A 160 kg drone lands upright on four fixed legs, and we need 160 of them a year. Each leg bolts flat against an upright frame that lies across the aircraft. With y outward from the centreline and z up from the ground, its two M8 bolts are at y 117.6, z 364.7 and y 93.8, z 410.9. A rubber pad 5 mm thick and 44 long lies under its foot, from y 291 to 335. On the way it passes through a slot in the body that is 21 mm wide fore and aft.

In the worst landing two legs take everything at 2 g: 1,570 N upward on each foot, together with 300 N fore or aft. The ground is rough and wet, and the temperature runs from -20 to 50 °C.

The bolts and the foot lie in one plane, so the leg can be a flat plate, cut by water jet from 7075-T6 with its edges broken and painted. A laser would leave fine heat cracks in this alloy, along the edges that bending loads most. A bent tube would need welded lugs at both ends.

The plate is 15 mm thick, which leaves 3 mm on each side in the slot. It is 28 mm wide at the bolts. The foot's centre is 195 mm outboard of the lower bolt, so 1,570 N gives 307 N m. Through the 9 mm hole the section modulus is 1,895 mm³: 162 MPa. The 300 N fore or aft acts about 410 mm away on the flat section and adds 173 MPa. Together that is 335 MPa, against a yield of about 480.

Bending falls towards the ground, so the leg tapers to 18 mm over its lower part. The foot widens to a 44 mm sole for the pad, with a 12 mm fillet in the corner above the toe.

The part in build123d (millimetres):

```python
"""Leg, drawn flat: the aircraft's y, outward from the centreline, is x here; its z, up from the ground, is y; the thickness is z."""

import math
from build123d import *

LEFT, RIGHT = SIDES = (-1, 1)
CLEAR = {3: 3.4, 4: 4.5, 5: 5.5, 6: 6.6, 8: 9}  # clearance holes
FOOT_Y, LEG_LEAN, LEG_T, LEG_WIDTH, LEG_TIP = 305, 27.2, 15, 28, 18
LEG_LENGTH, LEG_TAPER, LEG_BOLTS = 482, 270, (410, 462)  # along the leg from the ground
SOLE = (44, 5)


def on_leg(side, along, across=0):
    """y and z of a point of a leg."""
    point = FOOT_Y + complex(across, along) * complex(math.cos(math.radians(LEG_LEAN)), math.sin(math.radians(LEG_LEAN)))
    return side * point.real, point.imag


LEG_SCREWS = [on_leg(side, along) for side in SIDES for along in LEG_BOLTS]

length, sole = SOLE
with BuildPart() as leg:
    with BuildSketch() as outline:
        heel, toe = FOOT_Y - 14, FOOT_Y - 14 + length
        Polygon((heel, sole), (toe, sole), (toe, sole + 8), on_leg(1, 18, LEG_TIP / 2), on_leg(1, LEG_TAPER, LEG_WIDTH / 2), on_leg(1, LEG_LENGTH, LEG_WIDTH / 2),
                on_leg(1, LEG_LENGTH, -LEG_WIDTH / 2), on_leg(1, LEG_TAPER, -LEG_WIDTH / 2), on_leg(1, 30, -LEG_TIP / 2), align=None)
        fillet(outline.vertices().sort_by(Axis.Y)[-2:], 8)
        fillet(outline.vertices().sort_by_distance(on_leg(1, 18, LEG_TIP / 2))[0], 12)
        with Locations(*LEG_SCREWS[2:]):
            Circle(CLEAR[8] / 2, mode=Mode.SUBTRACT)
    extrude(amount=LEG_T)

result = leg.part
```
